Each of the two leads of our contactor's 220 V coil needs a connection point that an electrician can reach. He clamps a 0.75 to 2.5 mm² core there under an M4 screw with a saddle, whose lips stand 9.2 mm apart. The coil's own thin lead is soldered on inside.

Datum: the screw's axis, on the underside of the bobbin's plastic wing.
- The wing starts 10 mm inward and can be moulded to suit.
- From 9.8 to 13.2 mm inward the part crosses the housing's wall in a slot 8.6 mm wide; its depth will be made to suit.
- The housing's shelf ends 6.1 mm outward. Under the screw it has a bore 5.4 mm across and 1.5 mm deep, which runs on 4.5 mm across for the screw's tip, to 8.2 mm below the shelf's top.
- The coil's wrap begins 31.2 mm inward. Keep live metal 5.5 mm away from it.

The screw's torque must not reach the soldered lead. Current is 0.12 A held and about 0.9 A while closing. We need 40,000 a year.

One piece has to hold a screw thread at one end and a solder joint at the other. I stamp it from 1.2 mm brass, which takes a thread, and tin it for the soldering.

Sheet of 1.2 mm alone would give the M4 screw fewer than two turns. A collar drawn 1.3 mm down makes 2.5 mm of thread, about 3.5 turns, and fits the bore below.

A 3.2 mm hole, 17.5 mm inward, takes a 3 mm peg on the wing, which is heat staked. It has at most 0.1 mm of play a side, so the peg takes the screw's torque first: 1.2 N·m / 17.5 mm is 69 N, or about 10 MPa of shear, which the wing's glass-filled nylon bears easily. The strip is 8 mm wide, so if the peg gives, the slot's walls stop it turning after 0.3 mm of play a side. Peg and wall together keep the screw's torque from the lead.

Beyond the peg the strip narrows to 3 mm and bends down 7 mm as a solder tag. The narrow neck draws less heat out of the joint. The tag's face lies 25.6 mm inward, which leaves 31.2 − 25.6 = 5.6 mm to the wrap.

The model, in FreeCAD:

```python
"""Coil terminal. Staked to the bobbin and keyed in the housing's slot. The coil's lead is soldered to its narrow tag, which stands 5.6 off the wrap.

The origin is on the screw's axis, on the strip's underside, 1.2 below the wing's underside; y runs inward and z up."""

import math

import FreeCAD as App
import Part
from FreeCAD import Vector

COLLAR_H = {(3, 1.2): 1.1, (4, 1.2): 1.3, (4, 2): 1.7, (5, 2): 2}  # drawn and tapped collars, by thread and sheet
STRIP_T, STRIP_W = 1.2, 8  # the strip's thickness and width
PEG_D = 3
COIL_SCREW_X = 52.5
PEG_X = 35
TAG_W, TAG_X, TAG_DROP = 3, 27.5, 7


def mirrored(right):
    """A whole outline from the corners of its right half."""
    return right + [(-x, *rest) for x, *rest in reversed(right) if x]


def profile(corners):
    """A face through corners (x, y, radius)."""
    points = [Vector(x, y, 0) for x, y, r in corners]
    bends = []
    for i, (x, y, r) in enumerate(corners):
        p = points[i]
        if not r:
            bends.append((p, p, p))
            continue
        a = (points[i - 1] - p).normalize()
        b = (points[(i + 1) % len(points)] - p).normalize()
        half = a.getAngle(b) / 2
        first = p + a * (r / math.tan(half))
        last = p + b * (r / math.tan(half))
        middle = p + (a + b).normalize() * (r / math.sin(half) - r)
        bends.append((first, middle, last))
    edges = []
    for i, (first, middle, last) in enumerate(bends):
        edges.append(Part.LineSegment(bends[i - 1][2], first).toShape())
        if corners[i][2]:
            edges.append(Part.Arc(first, middle, last).toShape())
    return Part.Face(Part.Wire(edges))


def slab(corners, z0, z1):
    face = profile(corners)
    face.translate(Vector(0, 0, z0))
    return face.extrude(Vector(0, 0, z1 - z0))


def pin(x, y, d, z0, z1):
    return Part.makeCylinder(d / 2, z1 - z0, Vector(x, y, z0))


def folded(start, end, drop, t, r, width):
    """Sheet along y, bent down at its end with inside radius r."""
    section = profile([
        (start, 0, 0),
        (end - t / 2, 0, r),
        (end - t / 2, -drop, 0),
        (end + t / 2, -drop, 0),
        (end + t / 2, t, r + t),
        (start, t, 0),
    ])
    # x, y of the section become y, z of the part
    section.Placement = App.Placement(Vector(-width / 2, 0, 0), App.Rotation(Vector(1, 1, 1), 120))
    return section.extrude(Vector(width, 0, 0))


TAG_END, PEG_HOLE_Y = COIL_SCREW_X - TAG_X, COIL_SCREW_X - PEG_X
COIL_TERMINAL_START = -5.5


def coil_terminal_outline(start, end):
    shoulder = PEG_HOLE_Y + 4.5 - COIL_TERMINAL_START + start
    return mirrored([(STRIP_W / 2, start, 1), (STRIP_W / 2, shoulder, 0.6), (TAG_W / 2, shoulder, 0.6), (TAG_W / 2, end, 0)])


terminal = folded(COIL_TERMINAL_START, TAG_END, TAG_DROP, STRIP_T, STRIP_T, STRIP_W)
terminal = terminal.common(slab(coil_terminal_outline(COIL_TERMINAL_START, TAG_END + STRIP_T), -TAG_DROP, STRIP_T))
terminal = terminal.cut(pin(0, PEG_HOLE_Y, PEG_D + 0.2, 0, STRIP_T))

# Thread in a collar drawn down from the sheet
collar_h = COLLAR_H[4, STRIP_T]
terminal = terminal.fuse(pin(0, 0, 4 + STRIP_T, -collar_h, 0))
terminal = terminal.cut(pin(0, 0, 4, -collar_h, STRIP_T))

result = terminal.removeSplitter()
Part.show(result)
```
